A hinged steel belt carries chips between two side walls that must bend with it. Each belt link has one such wall piece at its right edge; 20,800 are needed a year.

Datum: the link's leading axle, and the end of the hinge plates.
- Axles are 8 mm; when taut they stand 38.1 mm apart.
- Only 5 mm is free between the hinge plates' ends and the roller flanges, for this piece and its neighbours.
- Successive links fold up to 60° at one end of the conveyor and 73° at the other, and no chips may reach the rollers there. On the return run they also fold the other way, by up to 10°.
- Chips lie up to 25 mm over the axles. A fixed ledge passes 28.5 above them, cross bars 16 below. At the discharge end the sprockets' hubs turn 10.5 below the line through a link's two axles.
- The piece also serves as chain plate: 1 kN in a jam.
- Coolant wets it constantly.

Two layers have to share 5 mm, so I use 2 mm sheet with an offset of 2.2. The nose of each wing lies outside the tail of the wing ahead, and the pair takes 4.2 mm. At this number it is a progressive-die pressing, in DC01, which takes the sharp offset cold.

The wing stands 25 mm over the axles, leaving 3.5 under the ledge, and 8 below them, 2.5 clear of the hubs. Its tail ends in a round of 25 mm about the trailing axle, which keeps the wall closed over its full height even when the links fold 73°. With a tail of only 16 mm and an upright nose of 9, it would stay closed to 20 mm from the axle; above that a notch would open, about 17 mm wide at 25 mm from the axle, and chips heaped that high could reach the rollers.

The nose runs 8 mm ahead of the leading axle. That leaves the offset 5.1 mm between the neighbour's tail and the next nose, 25 and 30.1 mm behind the leading axle. With its bends it takes 5, and its middle is at 27.5; a nose of 9 would leave it only 4.1. From the eye up, the nose's front edge leans back 15°, to clear the offset of the wing ahead when the links fold 10° the other way.

The holes are 8.3 mm and only 37.8 apart: under pull the axles lie against their outer sides, 38.1 apart. The trailing hole's edge is only 3.8 mm from the offset's bend, so the die pierces both holes after it has pressed the offset. A jam's 1 kN presses on 8 × 2 mm, 63 MPa. All corners are rounded.

The part in OpenSCAD (millimetres):

```openscad
// Wing right. Side wall and inner chain plate in one: its offset nose lies outside the tail of the wing ahead. Origin: on the leading axle, at the wing's inner face, which stands 0.5 outside the hinge plates' end.

$fn = 96;

PITCH = 38.1;
AXLE_D = 8;
AXLE_HOLE = 8.3;
LINK_PLAY = (AXLE_HOLE - AXLE_D) / 2;
LINK_HOLES = [LINK_PLAY, PITCH - LINK_PLAY];  // the axles of the taut belt lie one pitch apart in them
WING_T = 2;
WING_H = 25;
WING_EYE_R = 8;
WING_LAP = WING_H;  // the tail's round about the trailing axle keeps the wall closed when the links fold
WING_CORNER = 5;
WING_LEAN = 15;  // of the nose's front edge, to clear the offset ahead when the links fold the other way
WING_JOG_Y = 27.5;  // between the neighbour's tail and the next nose
WING_JOG_L = 3;
LEAF_GAP = 0.2;

inner = WING_T / 2;
outer = 1.5 * WING_T + LEAF_GAP;
tail = PITCH + WING_LAP;
eps = 0.01;

function polar(centre, radius, degrees) = centre + radius * [cos(degrees), sin(degrees)];

function arc(centre, radius, from, to, steps = 12) =
    [for (k = [0 : steps]) polar(centre, radius, from + (to - from) * k / steps)];

// Section of the sheet, bent on an inside radius of one thickness.
module folded(t) {
    turn = atan2(outer - inner, WING_JOG_L);
    setback = 1.5 * t * tan(turn / 2);
    nose_bend = [outer - 1.5 * t, WING_JOG_Y - WING_JOG_L / 2 - setback];
    tail_bend = [inner + 1.5 * t, WING_JOG_Y + WING_JOG_L / 2 + setback];
    polygon(concat(
        [[outer + t / 2, -WING_EYE_R - eps]],
        arc(nose_bend, 2 * t, 0, turn),
        arc(tail_bend, t, 180 + turn, 180),
        [[inner + t / 2, tail + eps], [inner - t / 2, tail + eps]],
        arc(tail_bend, 2 * t, 180, 180 + turn),
        arc(nose_bend, t, turn, 0),
        [[outer - t / 2, -WING_EYE_R - eps]]
    ));
}

// Side view of the wing, in (y, z).
module outline() {
    nose = ((WING_H - WING_CORNER) * sin(WING_LEAN) - WING_EYE_R + WING_CORNER) / cos(WING_LEAN);
    difference() {
        hull() {
            for (y = [0, tail - WING_EYE_R])
                translate([y, 0]) circle(WING_EYE_R);
            translate([nose, WING_H - WING_CORNER]) circle(WING_CORNER);
            translate([PITCH, 0]) intersection() {
                circle(WING_LAP);
                square(WING_LAP);
            }
        }
        for (y = LINK_HOLES)
            translate([y, 0]) circle(d = AXLE_HOLE);
    }
}

intersection() {
    translate([0, 0, -WING_EYE_R - eps])
        linear_extrude(WING_EYE_R + WING_H + 2 * eps)
            folded(WING_T);
    rotate([90, 0, 90])
        linear_extrude(6 * WING_T, center = true)
            outline();
}
```
